Design the cylindrical upper wall of the shell that carries an induction wok. Heights are measured down from its top edge.

- A flat ring with a 514.2 mm bore is welded round the outside at the top.
- At 177 mm a lower shell of 1.21 mm sheet, 514 mm outside, butts against the bottom edge.
- A round hub, 110 mm in diameter, passes radially through one side with its axis at 83 mm. The whole unit hangs from it: 30 kg with food, centred 257 mm inward.
- A saddle welded inside round the hub will take the rocking load.
- The bowl hangs inside, and its outside radius is 251 mm near the top. There it bends outward, with a radius of 6 mm underneath, into a flat rim whose underside lies 2 mm above the top edge.

The wall is in plain sight, splashed with grease and washed daily. Two hundred shells a year.

With the saddle taking the hub's rocking load, this wall mostly joins the ring to the lower shell. I make it of 1.21 mm 304, the same as the lower shell, so the butt weld between them joins equal edges and can be ground flush.

Spinning the whole shell in one piece would need a much deeper draw. A strip 177 mm high, laser-cut, rolled to 514 mm outside and butt-welded needs no tool. The ring's 514.2 mm bore slips over it. Inside, the radius is 255.8 mm, which clears the bowl's 251 mm by nearly 5 mm. At the top edge, where the bowl bends out into its rim, 1.8 mm is left.

The single seam lies exactly opposite the hub, away from the most loaded sheet. The hub's opening is 110.4 mm, 0.2 mm clear all round. It is cut in the flat, so after rolling its edges stand square to the sheet and the hole is slightly oval to allow for that. Polishing comes after welding.

CAD program (CadQuery, mm):

```python
"""Band. z = 0 is the top of the wok's rim, 5.04 mm above this wall's top edge; the hub lies on +x."""

import math
import cadquery as cq

SKIN = 1.21
P3 = 3.04
WOK_AT = (340, 385, 1118)
WOK_T = P3
RIM_GAP = 2
SHELL_R = 257
BAND_END = -182
TILT_Z = 1030
HUB_D = 110
BAND_TOP = -WOK_T - RIM_GAP


def hub_window(inside):
    """Half the width of the hole for the hub, a mm of distance from the wok's axis: its edges stand square to the rolled sheet."""
    return math.tan(math.asin((HUB_D / 2 + 0.2) / inside))


def rolled(inside, t, low, high, arc):
    """A rolled sheet about z, centred on +x, with the hole for the hub."""
    sheet = (
        cq.Workplane("XZ")
        .polyline([(inside, low), (inside + t, low), (inside + t, high), (inside, high)])
        .close()
        .revolve(arc, (0, 0, 0), (0, 1, 0))
        .rotate((0, 0, 0), (0, 0, 1), -arc / 2)
    )
    near, far = inside - 12, inside + 12
    window = (
        cq.Workplane("YZ", origin=(near, 0, TILT_Z - WOK_AT[2]))
        .ellipse(near * hub_window(inside), HUB_D / 2 + 0.2)
        .workplane(offset=far - near)
        .ellipse(far * hub_window(inside), HUB_D / 2 + 0.2)
        .loft(ruled=True)
    )
    return sheet.cut(window)


BAND_ARC = 359.95  # butt-welded seam

result = rolled(SHELL_R - SKIN, SKIN, BAND_END, BAND_TOP, BAND_ARC)
```
